In a pipette's cylinder a stationary O-ring seals a sliding piston. This part closes the ring's gland and seats the piston's return spring. Heights are from the shoulder on which it sits.
- Piston: 4.13 mm, sliding 18 mm.
- Gland below the shoulder: 6.75 across, 2.3 deep, with a 4 × 1.5 O-ring. The ring must have no end play, since that would count as volume, but needs room to swell.
- Recess above the shoulder: 8.7 across; higher up, a 9.6 hole at 11.7 to 13.2.
- Return spring: 6.5 outside, 0.6 wire, 27 to 45 long in use, 6 to 10 N. It must not rub on the piston.
- The piston's head, 6.6 across, comes down to 28.7.
- Free height: 38.

A long thin spring bows, and here it would bow onto the piston. The bush is therefore a deep cup: a 2 mm floor guides the piston, and a tube 37 mm high surrounds the spring.

The tube's bore is 6.8 mm at the floor and opens by draft to 7.4. Even at the top the spring can shift only 0.46 mm sideways, and it has 0.58 mm to the piston. The piston's head also passes inside.

Under the floor a bead 0.7 mm high, narrowing to 0.4 mm, touches the O-ring's crown. The ring can't move endways, yet has free space on both sides of the bead. The spring holds the floor on its shoulder, so no fastening is needed.

Acetal runs well on a steel piston. It is moulded, with the piston's hole 0.1 mm over size and no flash allowed on the seat.

CAD program (CadQuery, mm):

```python
"""Seal bush. z = 0 is the face that the return spring holds down on the shoulder over the O-ring's gland."""

from math import pi, radians, sqrt, tan
import cadquery as cq

DRAFT = 0.5
PER_TURN = 10
LEAD = 0.75
CUSHION = 1.005                              # the liquid's weight stretches the air, so the piston sweeps a little more
PISTON_D = round(sqrt(4 * PER_TURN * CUSHION / (pi * LEAD)), 2)
GLAND_D = 6.75
BUSH_D, BUSH_H, BUSH_PLAY = 8.6, 2, 0.05
BEAD_H, BEAD_W = 0.7, (0.9, 0.4)             # touches the ring's crown only: end play would count as volume
GUIDE_D, GUIDE_L = 6.8, 37                   # the bush's tube keeps the return spring off the piston


def lean(length, angle=DRAFT):
    return length * tan(radians(angle))


bore, outside, guide, crown = PISTON_D / 2 + BUSH_PLAY, BUSH_D / 2, GUIDE_D / 2, (PISTON_D + GLAND_D) / 4
root, tip = (width / 2 for width in BEAD_W)

result = (
    cq.Workplane("XZ")
    .polyline([(bore, 0), (crown - root, 0), (crown - tip, -BEAD_H), (crown + tip, -BEAD_H), (crown + root, 0), (outside, 0),
               (outside + lean(GUIDE_L), GUIDE_L), (guide + lean(GUIDE_L - BUSH_H), GUIDE_L), (guide, BUSH_H), (bore, BUSH_H)])
    .close()
    .revolve(360, (0, 0, 0), (0, 1, 0))
)
```
